Close the upper opening in the right end of a printing machine's electrical cabinet, so that no hand reaches the 220 V gear inside, and let the rewind motor's cable out through it. The opening is 170.5 mm wide and 365 mm high between 40 mm steel tubes of a welded frame; the cable's M20 gland sits 35 mm above the lower tube and 35 mm from the rear one, with 9 mm of thread behind its shoulder and a nut 5 mm thick and 26 mm across flats. Someone may push on the middle with 100 N; it stands indoors, and 60 are built a year.

A flat sheet is enough here, since a post of the frame holds it along each long edge. I cut it by laser from 1.52 mm DC01 to 169 × 363.5 mm and weld it in, so it needs neither folds nor screws, and the coating of the frame covers its seams. A welded frame can easily come out 1 mm narrow or low, and a sheet of the opening's full size, 170.5 × 365 mm, would then not go in. So I make it 0.75 mm smaller along each edge. That leaves 0.5 mm of play even in such a frame, and the seams bridge the gap.

With its long edges held, a push of 100 N moves the middle by 0.079 × 100 × 170² / (210 000 × 1.52³) = 0.3 mm.

The gland's hole is 20.5 mm, which lets the M20 thread through freely. Of the 9 mm thread the sheet takes 1.5 mm and the nut 5 mm, so the nut has its full grip. At 35 mm from both tubes, the nut's corners keep 20 mm of room for a spanner.

The part in FreeCAD (millimetres):

```python
"""Rewind panel. z = 0 is the lower edge of its opening; y runs toward the rear, from a point 49.5 mm in front of the opening."""

import FreeCAD as App
import Part
from FreeCAD import Vector

RIGHT = Vector(1, 0, 0)
SHEET = 1.52
SKIN = 1.9
PLATE = 9.53
GLAND_M = 20
REAR_Y = 260
DECK_Z = 170
TOP_Z = 982
TUBE = 40
ROOF_Z = TOP_Z - SKIN
SIDE_Y0, SIDE_Y1 = PLATE + TUBE, REAR_Y - TUBE
SIDE_PANEL_H = (ROOF_Z - DECK_Z - 2 * TUBE) / 2
SIDE_PANEL_ZS = (DECK_Z, DECK_Z + SIDE_PANEL_H + TUBE)
REWIND_GLAND_AT = (185, 610)
EDGE_PLAY = 0.75  # along each edge, for a frame welded narrow or low

panel = Part.makeBox(
    SHEET,
    SIDE_Y1 - SIDE_Y0 - 2 * EDGE_PLAY,
    SIDE_PANEL_H - 2 * EDGE_PLAY,
    Vector(-SHEET / 2, SIDE_Y0 + EDGE_PLAY, EDGE_PLAY),
)
gland_hole = Part.makeCylinder(
    (GLAND_M + 0.5) / 2,
    2 * SHEET,
    Vector(-SHEET, REWIND_GLAND_AT[0], REWIND_GLAND_AT[1] - SIDE_PANEL_ZS[1]),
    RIGHT,
)

result = panel.cut(gland_hole)
Part.show(result)
```
